- Insulates one side of a motor coil from the steel tooth and yoke round it.
- Datum: motor axis and the tooth's centreline. The tooth's flank is 3.3 mm off the centreline; the yoke's flat floor is 32.8 mm from the axis; slot corners have a 0.5 mm radius.
- The slot's middle lies 15 degrees from the centreline and holds a film strip 0.25 mm thick.
- Coil: between 25.15 and 32.6 mm from the axis, wound straight onto this part at the tooth. The slot must stay open for the winder.
- The stack is 44 mm long. Insulators at its ends have room for this part to stand out by up to 2.5 mm; beyond that they round off under the wire.
- At least 2 mm of creepage from wire to steel, at 200 V.
- Winding at up to 120 °C; later soaked in varnish.
- 1.44 million a year.

Every 0.1 mm of wall costs room for copper, so I use film and not a moulding: PET 0.2 mm thick. Tape as wide as the liner is long runs off a reel, is creased and cut off, with almost no waste.

The piece is 49 mm long, so it stands 2.5 mm out of the stack at each end. That is the creepage at the ends.

In section it is a channel: a short leg toward the bore, a floor on the tooth and a leg on the yoke. The yoke leg ends in a 2.5 mm lip. It stays open while the coil is wound and is then folded over it, against the strip in the slot's middle, which gives the same creepage there. The creases have an outer radius of 0.55 mm, so they seat in the 0.5 mm slot corners.

CAD program (CadQuery, mm):

```python
"""Slot liner. A channel of polyester film that takes one side of a coil. Its lip is folded over the coil after winding."""

import math
import cadquery as cq

TEETH, SHEET_T, SHEETS = 12, 0.5, 88
STACK = SHEETS * SHEET_T
TOOTH_W = 6.6
YOKE_AT = 32.8
LINER_T, LINER_R, LINER_LAP = 0.2, 0.35, 2.5  # the liner stands out of the stack at both ends, and laps over the coil at the yoke: the creepage from wire to iron
SEPARATOR_T = 0.25
SEPARATOR_PLAY = 0.02
COIL_FROM = 25.15


def polar(r, degrees):
    return r * math.cos(math.radians(degrees)), r * math.sin(math.radians(degrees))


def slope(degrees):
    return math.tan(math.radians(degrees))


def liner_corners(inset=0):
    """The liner's outside: the leg that shuts the slot, the floor on the tooth, the leg on the yoke, and the lip that lies on the phase separator. With an inset, its inside."""
    half, flap = 180 / TEETH, COIL_FROM - LINER_T
    off = (SEPARATOR_T / 2 + SEPARATOR_PLAY) / math.cos(math.radians(half))
    leg_y = flap * slope(half) - off
    fold_x = YOKE_AT - inset
    fold_y = fold_x * slope(half) - off - inset / math.cos(math.radians(half))
    lip_x = YOKE_AT - polar(LINER_LAP, half)[0]
    lip_y = lip_x * slope(half) - off
    across = polar(inset, half - 90)
    return [
        (flap + inset, leg_y),
        (flap + inset, TOOTH_W / 2 + inset),
        (fold_x, TOOTH_W / 2 + inset),
        (fold_x, fold_y),
        (lip_x + across[0], lip_y + across[1]),
    ]


def edges_at(points):
    """Picks the upright edges that stand on these points."""
    return lambda e: any((e.Center() - cq.Vector(x, y, 0)).Length < 1e-3 for x, y in points)


corners = liner_corners()
inner = liner_corners(LINER_T)
length = STACK + 2 * LINER_LAP

# the inner bends come first: the outer bend at the fold cuts deeper than the sharp inner corner
result = (
    cq.Workplane("XY", origin=(0, 0, -length / 2))
    .polyline(corners + inner[::-1])
    .close()
    .extrude(length)
    .edges("|Z")
    .filter(edges_at(inner[1:4]))
    .fillet(LINER_R)
    .edges("|Z")
    .filter(edges_at(corners[1:4]))
    .fillet(LINER_R + LINER_T)
)
```
